Cover the upper rear quarter of a toy trailer's two rear wheels, with a part that snaps on from below and cannot droop or be pulled off in play.

Take the rear axle's centre as origin, x rearward and z up. Each tyre has a radius of 39 mm, between y 44 and 80. The axle is 4 mm wire. Along it, 3.3 mm is free between the chassis boss, which ends at y 39.2, and the wheel hub.

From x 28 to x 50 the chassis has a level underside at z 10, 64 mm wide. Its deck, 1.8 mm thick with its top at z 19, has two slots of 7.6 × 2.6 mm at x 36.5, y ±12.8. On the outer side of each beam, at y ±32, a rib 4 mm high stands between x 12.8 and 15.4, from z 23 up. A bumper begins at x 50, but its lip under the tail reaches forward to x 47, and its snap arms, beside the beams from z 10.6 up, to x 26. The bed comes down to z 55, its hinge eyes beside the beams to z 25. Damp sand; 60,000 pairs a year.

The level underside invites a bridge, so one ABS moulding carries both guards. Its plate, 1.8 mm thick, lies 0.2 mm under the chassis, with ribs below it for stiffness.

Two hooks, 7 mm wide, rise through the slots and catch 0.6 mm over the deck. Windows in the plate let the core reach their barbs.

The guards hang out behind the axle and want to droop. An upright rib on each side stands just ahead of the chassis rib and meets it over 10 mm of height, which stops that turn. On each side a web, 2.3 mm thick, stands in the space between boss and hub. The axle passes through its 5.4 mm hole, so the piece cannot come off while the wheels are on, yet carries none of the trailer's weight. The web has 0.5 mm of play on either side; a sideways push on a wheel takes that up and presses the web against the boss, like a washer.

The shells have a radius of 45.5 mm. That leaves 3.3 mm from lip to tyre and 5.5 mm to the bumper, as their rear edge is trimmed at x 44.5.

The model, in FreeCAD:

```python
"""Rear mudguards. The origin is the rear axle's centre, with x rearward and z up.

Only REAR_HOOK and DECK are measured otherwise: the hook's x forward from the middle axle, the deck's height from the floor.
"""

from math import cos, radians, sin, tan
import FreeCAD as App
import Part
from FreeCAD import Vector

WALL = 1.8
DRAFT = 0.6
LEAN = tan(radians(DRAFT))
TYRE_R = 39
AXLE_PITCH = 86
FRAME_Y = 32
DECK = 58
BARB = 0.7
HOOK = 1.5
REAR_HOOK_W = 7
REAR_HOOK = (-122.5, 14)
REAR_BARB_Z = DECK - TYRE_R + 0.05
REAR_GUARD_R = 45.5
GUARD_Y, GUARD_T, GUARD_LIP, GUARD_TOP, GUARD_FOOT = (43, 78), 2.6, 3.2, 78, 8
CHEQUER_TURN, CHEQUER_PITCH = 6.5, 6
REAR_KEY = 14.1
KEY_W = 2.6
WEB_Y, WEB_HOLE = (39.7, 42), 5.4  # each guard has an inner web, which the axle passes through
REAR_BARB = (-REAR_HOOK[0] - AXLE_PITCH, REAR_HOOK[1], REAR_HOOK_W)

ORIGIN = Vector(0, 0, 0)
X, Y = Vector(1, 0, 0), Vector(0, 1, 0)


def polygon_face(points):
    """A flat face with the given corners."""
    return Part.Face(Part.makePolygon([*points, points[0]]))


def tapered_block(length, width, height, taper):
    """A block centred on the origin that narrows from z = 0 to height, which may be negative."""
    a, b, h = length / 2, width / 2, abs(height)
    d = h * tan(radians(taper))
    wedge = Part.makeWedge(-a, 0, -b, -b + d, -a + d, a, h, b, b - d, a - d)
    return wedge.rotated(ORIGIN, X, 90 if height > 0 else -90)


def quarter_guard(r, inner_edge):
    """The far guard with its lip and chequer plate; inner_edge closes its section toward the chassis."""
    y0, y1 = GUARD_Y
    section = [(r, y1 - 0.4), (r - GUARD_LIP, y1), (r - GUARD_LIP, y1 - 1.6), (r - GUARD_T, y1 - 1.9), *inner_edge]
    guard = polygon_face([Vector(a, b, 0) for a, b in section]).revolve(ORIGIN, Vector(0, -1, 0), GUARD_TOP)
    tread = tapered_block(1.6, 4.4, 0.45, 30).rotated(ORIGIN, Y, 90).translated(Vector(r - 0.2, 0, 0))
    treads = [
        tread.rotated(ORIGIN, X, 45 * (-1) ** (i + j))
        .translated(Vector(0, y0 + 5 + CHEQUER_PITCH * j, 0))
        .rotated(ORIGIN, Y, -15 - CHEQUER_TURN * i)
        for i in range(10)
        for j in range(5)
    ]
    bounds = Part.makeBox(r - 1, 100, r, Vector(0, 0, GUARD_FOOT))
    return guard.multiFuse(treads).common(bounds)


def web_edge(r):
    """The upper edge of a guard's web, from just ahead of the axle to the top of the guard."""
    return [(-5.5, GUARD_FOOT), *[(a * cos(radians(GUARD_TOP)), a * sin(radians(GUARD_TOP))) for a in (r - 6, r)]]


def guard_web(r, lean):
    """Ties the far guard to its axle, between chassis and hub. Above the guard's foot its inner face leans by lean."""
    (y0, y1), top = WEB_Y, r - GUARD_FOOT
    section = [(y0 + 0.05, -6), (y1 - 0.05, -6), (y1 + 0.5, r), (y0 - 0.1 + lean * top, r), (y0 - 0.1, GUARD_FOOT)]
    outline = [*web_edge(r), (r, r), (r, GUARD_FOOT), (r - 1.6, GUARD_FOOT), (r - 2, 2), (7, -5.5), (-5, -5.5)]
    side, inward = Vector(0, y1 + 1, 0), Vector(0, -1, 0)
    return (
        polygon_face([Vector(-6, a, b) for a, b in section]).extrude(Vector(r + 6, 0, 0))
        .common(polygon_face([Vector(a, y1 + 1, b) for a, b in outline]).extrude(inward * 5))
        .common(Part.makeCylinder(r - 0.9, 5, side, inward))
        .cut(Part.makeCylinder(WEB_HOLE / 2, 5, side, inward))
    )


def rib(x0, x1, y0, y1, height):
    """A drafted block that rises from the level of the guard's foot, or hangs from it if height is negative."""
    block = tapered_block(x1 - x0, y1 - y0, height, DRAFT)
    return block.translated(Vector((x0 + x1) / 2, (y0 + y1) / 2, GUARD_FOOT))


r, y0 = REAR_GUARD_R, sum(WEB_Y) / 2
(x, y, width), catch = REAR_BARB, REAR_BARB_Z
guards = quarter_guard(
    r, [(r - GUARD_T, WEB_Y[1] + 3), (r - GUARD_T - 2, y0), (r - GUARD_T, WEB_Y[0] + 0.4), (r, WEB_Y[0] + 0.6)]
).fuse(guard_web(r, LEAN))

gap = FRAME_Y + 0.3  # bridge under the chassis, and ribs that bear on its side
bridge = polygon_face([
    Vector(a, b, GUARD_FOOT)
    for a, b in [(29, 0), (43.5, 0), (43.5, y0), (6.5, y0), (6.5, gap), (29, gap)]
]).extrude(Vector(0, 0, WALL))
guards = guards.fuse(bridge)
for x0 in (29, 41.1):
    guards = guards.fuse(rib(x0, x0 + 2.4, -1, y0, -5.8))
guards = guards.fuse(rib(30, 42, y - 2.6, y - 0.4, -5))
guards = guards.fuse(rib(REAR_KEY - KEY_W * 1.5 - 0.4, REAR_KEY - KEY_W / 2, gap, y0, 25))

# The window in the bridge that frees the barb of the hook
guards = guards.cut(rib(x - width / 2, x + width / 2, y, y + 2.8, WALL))

hook = polygon_face([
    Vector(x - width / 2, a, b)
    for a, b in [(y, GUARD_FOOT + WALL), (y - 0.1, catch), (y + BARB, catch), (y + BARB - 0.05, catch + 0.8),
                 (y - 0.5, catch + 3), (y - HOOK + 0.1, catch + 3), (y - HOOK - 0.1, GUARD_FOOT + WALL)]
]).extrude(Vector(width, 0, 0))
# The sides of the hook draw in from the foot upward
height = 20
hook_sides = polygon_face([
    Vector(x + a, y + 5, GUARD_FOOT + b)
    for a, b in [(-width / 2, 0), (width / 2, 0), (width / 2 - LEAN * height, height), (-width / 2 + LEAN * height, height)]
]).extrude(Vector(0, -10, 0))
guards = guards.fuse(hook.common(hook_sides))

far_half = Part.makeBox(200, 100, 200, Vector(-100, 0, -100))
guards = guards.common(far_half)
result = guards.fuse(guards.mirror(ORIGIN, Y)).removeSplitter()
Part.show(result)
```
